A turning ring stands in the bore of an indexing table's housing, and the 2 mm gap between them leads straight to a ball race. This part keeps oil mist and splashes out, to IP54, at 5 to 60 °C. Measured from the flat top of the housing: the ring is 240 mm across and has a groove from 0.5 to 4.0 high whose floor is 238.4 mm across. The housing's flat starts at 244.6 mm diameter and reaches at least 270. Nothing may stand above 5 mm, where the customer's dial passes. The ring turns in steps of 30°, about every four seconds, and the part goes round with it; 500 are needed a year.

NBR stands oil mist, and a closed ring without a joint calls for compression moulding. The ring grips by stretch: its bore is 236.6 mm, 1.8 less than the groove floor, to do without glue or clip. To get there it stretches only 1.4% over the 240 mm rim.

As drawn, that grip is not sure at 60 °C. Warmed by 40 degrees from 20 °C, the rubber's bore grows by about 1.4 mm (0.015% per degree) and the steel groove by 0.1, which leaves 0.5 of the 1.8 mm. A moulding tolerance of 0.5%, or 1.2 mm, can take that too, and the seal would then slip in its groove. So all its radii must become 2.5 mm smaller. The bore is then 231.6 mm, 6.8 less than the groove floor, and at least 4.3 mm of that is left at 60 °C. The seal stretches 3.6% over the rim, which NBR bears easily, and once fitted its lip lands on the same part of the flat.

The body is 3.3 mm high in a 3.5 mm groove and reaches out to 254 mm, well past the gap. From there a blunt lip, 1.5 mm wide, points down. It is moulded 0.5 mm lower than the housing's top, so it always presses lightly on the flat. A blunt lip fills and leaves the mould more easily than a feather edge. The top slopes outwards, so liquid runs off away from the groove, and it stays 1.1 mm below the dial.

CAD program (CadQuery, mm):

```python
"""Plate seal. Heights count from the housing's underside; its flat top lies at z = 84."""

import cadquery as cq

BOSS_Z = 84
RING_R = 120
SEAL_R, SEAL_SEAT_R, SEAL_Z, SEAL_TOP = 127, 119.2, 84.6, 87.9

seat, lip = SEAL_SEAT_R - 0.9, BOSS_Z - 0.5  # it grips its groove and presses on the housing
seal = (
    cq.Workplane("XZ")
    .polyline([
        (seat, SEAL_Z), (SEAL_R - 3, SEAL_Z), (SEAL_R - 1.5, lip), (SEAL_R, lip), (SEAL_R, SEAL_Z),
        (RING_R + 1, SEAL_TOP), (seat, SEAL_TOP),
    ])
    .close()
    .revolve(360, (0, 0, 0), (0, 1, 0))
)

result = seal
```
